In the dust box of a small vacuum cleaner, a sheet of fleece 2 mm thick needs a carrier that the user can pull out upward and clean. The carrier stands upright in a space 80.4 mm wide and 24.2 mm high, between the box's floor and its lid. At each side a groove about 4 mm deep, 3.1 mm wide at the floor and, with its draft, 3.6 mm at the top, grips carrier and fleece together, and should squeeze the fleece to about half. Up to 2.8 L/s passes through, and a blocked inlet can put 1 kPa across it, about 2 N in all. The fleece is bonded to the dirty side; the clean side is free for at least 10 mm. 100,000 are needed a year.

Air should meet as little plastic as possible, yet the fleece must not be sucked through. I make a flat ABS moulding of 80 × 24.1 mm with four windows, which leave 13.5 cm² open. Bars 1.5 mm wide between them back the fleece.

The thickness is 2 mm. In the groove this leaves 1.1 mm for the fleece at the floor, which is about half, but 1.6 mm at the top, where it is squeezed by only a fifth. It holds the filter in by friction, with no clip, but toward the top it misses the squeeze that the brief asks for, and seals the sides less surely. So the side rims must thicken on their clean side, from 2 mm at the foot to 2.5 mm at the top, which leaves the fleece 1.1 mm all the way up. The program still draws them 2 mm thick throughout. The side rims are 4 mm wide, to match the grooves' depth.

With 2 N spread over the 72 mm between the grooves, the two long rims, each 2 × 2 mm, see about 7 MPa, which ABS carries easily.

A tab 18 mm wide stands out 8 mm near the top edge, on the clean side, so fingers don't touch the dirt. The plain flat shape needs no slides in its mould.

The part in OpenSCAD (millimetres):

```openscad
// Filter frame, drawn lying flat: +y is up in the box, and the fleece goes on the face at z = FILTER_THICK.

$fn = 96;

DRAFT = 1;
BOX_WALL = 1.3;
BOX_Z = 35;
BOX_TOP = 60.5;
FILTER_HALF = 40;
FILTER_THICK = 2;
FILTER_WINDOWS = 4;
FILTER_RIM = 4;
FILTER_HEIGHT = BOX_TOP - BOX_Z - BOX_WALL - 0.1;

bar = 1.5;
top = FILTER_HEIGHT / 2;
pitch = (2 * (FILTER_HALF - FILTER_RIM) + bar) / FILTER_WINDOWS;

module rounded_rectangle(width, height, corner) {
    offset(r = corner)
        square([width - 2 * corner, height - 2 * corner], center = true);
}

// A block with its full section at z0, which narrows toward z1 by lean degrees a side.
module pad(x0, x1, y0, y1, z0, z1, lean = DRAFT) {
    width = x1 - x0;
    depth = y1 - y0;
    height = abs(z1 - z0);
    inset = 2 * height * tan(lean);
    translate([(x0 + x1) / 2, (y0 + y1) / 2, z0])
        mirror([0, 0, z1 < z0 ? 1 : 0])
            linear_extrude(height = height, scale = [(width - inset) / width, (depth - inset) / depth])
                square([width, depth], center = true);
}

union() {
    linear_extrude(height = FILTER_THICK)
        difference() {
            rounded_rectangle(2 * FILTER_HALF, FILTER_HEIGHT, 0.5);
            for (i = [0 : FILTER_WINDOWS - 1])
                translate([(i - (FILTER_WINDOWS - 1) / 2) * pitch, 0])
                    rounded_rectangle(pitch - bar, FILTER_HEIGHT - 4, 1.5);
        }
    pad(-9, 9, top - 1.7, top - 0.2, 0, -8);  // pull tab, on the clean side
}
```
